You're designing the housing round a toothed belt drive, which also carries the motor. Zero is the plane of the gearbox's outer face.

The gearbox offers a 70 mm spigot, 8 high, round the driven shaft and four M8 threads on a 120 square about it. The motor's axis is 209.6 mm in front, at the same height. Its flange, also on the zero plane, is 120 across, with an 80 x 3 spigot and four M6 threads on 100, at 45°. It must slide 4 mm along the line of centres to tension the belt.

The driven pulley reaches from 10 to 40.5 out, the motor's from 0 to 40.5, their end washers to 44. The belt runs at radii of 58.5 and 23.5. A flat lid closes the outside, and the bed is 92 below the axes. The motor weighs 12.6 kg, and the belt pulls 360 N. It's dry and indoors; 600 a year.

The motor hangs from this case and the belt pulls on it, so it must be stiff as well as closed. Sand-cast iron gives a deep tray in one piece, with the back and the rim for the lid milled flat.

It is 45 mm deep, which leaves 1 mm between end washers and lid. The half height is 83 at the driven end, where the screws of the 120 square need room inside the rim, and 65 at the motor. That keeps it 8 mm above the bed.

The back has a 70 bore for the gearbox's spigot. For the motor the 80 opening and the four screw holes are slots, 4 mm longer than wide, so the motor can slide while its spigot still guides it. Spot faces leave 7 mm of iron under the screws. Six bosses inside the rim take M5 screws for the lid.

The model, in build123d:

```python
"""Belt case. Open at z = 0, its back on top: the gearbox's outer face, zero in the brief, lies at z = 45."""

import functools
import math
from build123d import *

SLIP = 0.03
STOCK, BORE_STOCK = 4, 3  # the second is cast onto the faces and into the bores that are machined; the first only carries a cut past the case
DRAFT = 1
POCKET_DRAFT = 2
LEAN = math.tan(math.radians(DRAFT))
LEAD_IN = 0.8
CUT_EDGE = 0.4  # cut edges that a hand meets are broken
HOUSING_TOP, OCTAGON = 175, 330
LID_THREAD = 13
INPUT_Y, DRIVE_Z = -40, 92
BELT_PITCH = 5
BELT_TEETH = 135
SMALL_TEETH = 28
LARGE_TEETH = 72
CASE_W, CASE_RIM, CASE_WALL, CASE_SINK, CASE_R = 45, 5.5, 7, 1.5, 3  # the back is so much thicker than the wall, but under the screws
CASE_HIGH, CASE_LOW, CASE_CORNER = 83, 65, 25  # half heights at the large and the small pulley
CASE_SLOPE_Y, CASE_FRONT_Y, CASE_NOSE = (-116, -137), -315, 10
CASE_RELIEF_Y, CASE_RELIEF = (-168, -112), 2
CASE_SPIGOT_D, CASE_SCREWS = 70, 120  # a square, so that the drive can be turned down
BELT_TAKE_UP, LID_BOSS_D, SCREW_SEAT_D = 4, 18, 15
LID_SCREWS = [(y, DRIVE_Z + side * z) for y, z in ((-308, 53), (-157, 58), (36, 38)) for side in (1, -1)]
MOTOR_SPIGOT_D = 80
MOTOR_SCREWS_D = 100
PITCH = {4: 0.7, 5: 0.8, 6: 1, 8: 1.25, 10: 1.5}
M6_CLEAR = 6.6
M8_CLEAR = 9
UP = (Align.CENTER, Align.CENTER, Align.MIN)
FLIP = Rot(180, 0, 0)


def polar(radius, angle, centre=(0, 0)):
    return centre[0] + radius * math.cos(math.radians(angle)), centre[1] + radius * math.sin(math.radians(angle))


INPUT_AT = (INPUT_Y, DRIVE_Z)
SMALL_R, LARGE_R = (teeth * BELT_PITCH / math.tau for teeth in (SMALL_TEETH, LARGE_TEETH))
BELT_FREE = BELT_TEETH * BELT_PITCH - math.pi * (SMALL_R + LARGE_R)
BELT_CENTRES = (BELT_FREE + math.sqrt(BELT_FREE**2 - 8 * (LARGE_R - SMALL_R) ** 2)) / 4
MOTOR_AT = (INPUT_Y - BELT_CENTRES, DRIVE_Z)


def outline(*points, plane=Plane.XZ):
    """A closed profile; on XZ it is (radius, height), to be revolved. A third number rounds that corner."""
    with BuildSketch(plane) as profile:
        with BuildLine():
            Polyline(*[point[:2] for point in points], close=True)
        make_face()
        for u, v, radius in (point for point in points if len(point) == 3):
            fillet(profile.vertices().sort_by_distance((u, v, 0))[0], radius)
    return profile.sketch


@functools.cache
def tapped(d, depth, fine=None):
    """A blind thread down from z = 0, coarse or of that fine pitch; the core hole goes three pitches further."""
    pitch = fine or PITCH[d]
    core, end = (d - pitch) / 2, depth + 3 * pitch
    with BuildPart() as hole:
        revolve(outline((0, 0), (d / 2, 0), (d / 2, -depth), (core, -depth), (core, -end), (0, -end - 0.6 * core)), Axis.Z)
    return hole.part


def area(x0, x1, y0, y1):
    with BuildSketch() as patch:
        with Locations((x0, y0)):
            Rectangle(x1 - x0, y1 - y0, align=(Align.MIN, Align.MIN))
    return patch.sketch


def drawn(plan, end, start=-STOCK, angle=DRAFT):
    """A body on that plan which narrows with the draft, from the height start to end."""
    with BuildPart() as body:
        with BuildSketch(Plane.XY.offset(start)):
            add(plan)
        extrude(amount=end - start)
        draft(body.faces().filter_by(Plane.XY, reverse=True), Plane((0, 0, start), z_dir=(0, 0, end - start)), angle)
    return body.part


def hourglass(d, reach):
    """A cast hole that widens to both sides of the parting on z = 0."""
    mouth = d / 2 + reach * math.tan(math.radians(POCKET_DRAFT))
    with BuildPart() as body:
        revolve(outline((0, -reach), (mouth, -reach), (d / 2, 0), (mouth, reach), (0, reach)), Axis.Z)
    return body.part


def uprights(body):
    return [edge for edge in body.edges() if abs(edge.tangent_at().Z) > 0.9]


@functools.cache
def seat(d, depth, edge=LEAD_IN):
    """A bore down from z = 0, with its lead-in."""
    with BuildPart() as bore:
        revolve(outline((0, 0), (d / 2 + edge, 0), (d / 2, -edge), (d / 2, -depth), (0, -depth)), Axis.Z)
    return bore.part


CASE_SCREWS_AT = [(INPUT_Y + y * CASE_SCREWS / 2, DRIVE_Z + z * CASE_SCREWS / 2) for y in (-1, 1) for z in (-1, 1)]
MOTOR_SCREWS = [polar(MOTOR_SCREWS_D / 2, 45 + 90 * k, MOTOR_AT) for k in range(4)]


def rims(body, plane):
    """The outlines of the body's faces in that plane."""
    return [edge for face in body.faces().filter_by(plane) if plane.contains(face.center()) for edge in face.outer_wire().edges()]


def case_outline(inset=0):
    rear, (high_y, low_y) = INPUT_Y + CASE_HIGH, CASE_SLOPE_Y
    upper = [(rear, CASE_HIGH - CASE_CORNER), (rear - CASE_CORNER, CASE_HIGH), (high_y, CASE_HIGH), (low_y, CASE_LOW), (CASE_FRONT_Y + CASE_NOSE, CASE_LOW), (CASE_FRONT_Y, CASE_LOW - CASE_NOSE)]
    with BuildSketch() as side:
        Polygon(*[(y, DRIVE_Z + z) for y, z in upper], *[(y, DRIVE_Z - z) for y, z in upper[::-1]], align=None)
        if inset:
            offset(amount=-inset, kind=Kind.INTERSECTION)
    return side.sketch


CASE_FLOOR = CASE_W - CASE_WALL - CASE_SINK


def belt_room():
    with BuildPart() as room:
        with BuildSketch(mode=Mode.PRIVATE) as plan:
            add(case_outline(CASE_RIM))
            with Locations(*LID_SCREWS):
                Circle(LID_BOSS_D / 2, mode=Mode.SUBTRACT)
        add(drawn(plan.sketch, CASE_FLOOR, -BORE_STOCK, 1.5))
        fillet(uprights(room), CASE_R + 1)
        fillet(room.edges().group_by(Axis.Z)[-1], CASE_R)
    return room.part


@functools.cache
def case_casting():
    """With stock on the rim, on the back and in its openings; it draws from the back."""
    top = CASE_W + BORE_STOCK
    with BuildPart() as casting:
        add(drawn(case_outline(-top * LEAN), -BORE_STOCK, top))
        fillet(uprights(casting), CASE_R)
        add(belt_room(), mode=Mode.SUBTRACT)
        for at, d in ((INPUT_AT, CASE_SPIGOT_D), (MOTOR_AT, MOTOR_SPIGOT_D)):
            with Locations((*at, top)):
                add(hourglass(d - 2 * BORE_STOCK - 1, top - CASE_FLOOR), mode=Mode.SUBTRACT)
    return casting.part


with BuildPart() as case:
    add(case_casting())
    Box(2 * OCTAGON, 2 * OCTAGON, CASE_W, align=UP, mode=Mode.INTERSECT)
    with BuildSketch(Plane.XY.offset(CASE_W)):  # between the faces for motor and gearbox
        add(area(*CASE_RELIEF_Y, 0, HOUSING_TOP + STOCK))
    extrude(amount=-CASE_RELIEF, mode=Mode.SUBTRACT)
    chamfer([edge for z in (0, CASE_W) for edge in rims(case, Plane.XY.offset(z))], CUT_EDGE)
    chamfer(ShapeList(rims(case, Plane.XY.offset(CASE_W - CASE_RELIEF))).filter_by(Axis.Y, reverse=True), CUT_EDGE)
    with Locations((*INPUT_AT, CASE_W)):
        add(seat(CASE_SPIGOT_D, CASE_W), mode=Mode.SUBTRACT)
    with BuildSketch():  # the motor slides in its slots to tension the belt
        with Locations(*CASE_SCREWS_AT):
            Circle(M8_CLEAR / 2)
        with Locations(MOTOR_AT):
            SlotCenterToCenter(BELT_TAKE_UP, MOTOR_SPIGOT_D + SLIP)
        with Locations(*MOTOR_SCREWS):
            SlotCenterToCenter(BELT_TAKE_UP, M6_CLEAR)
    extrude(amount=CASE_W, mode=Mode.SUBTRACT)
    with BuildSketch():  # spot faces
        with Locations(*CASE_SCREWS_AT):
            Circle(SCREW_SEAT_D / 2)
        with Locations(*MOTOR_SCREWS):
            SlotCenterToCenter(BELT_TAKE_UP, SCREW_SEAT_D)
    extrude(amount=CASE_W - CASE_WALL, mode=Mode.SUBTRACT)
    with Locations(*[Pos(*at) * FLIP for at in LID_SCREWS]):
        add(tapped(5, LID_THREAD), mode=Mode.SUBTRACT)

result = case.part
```
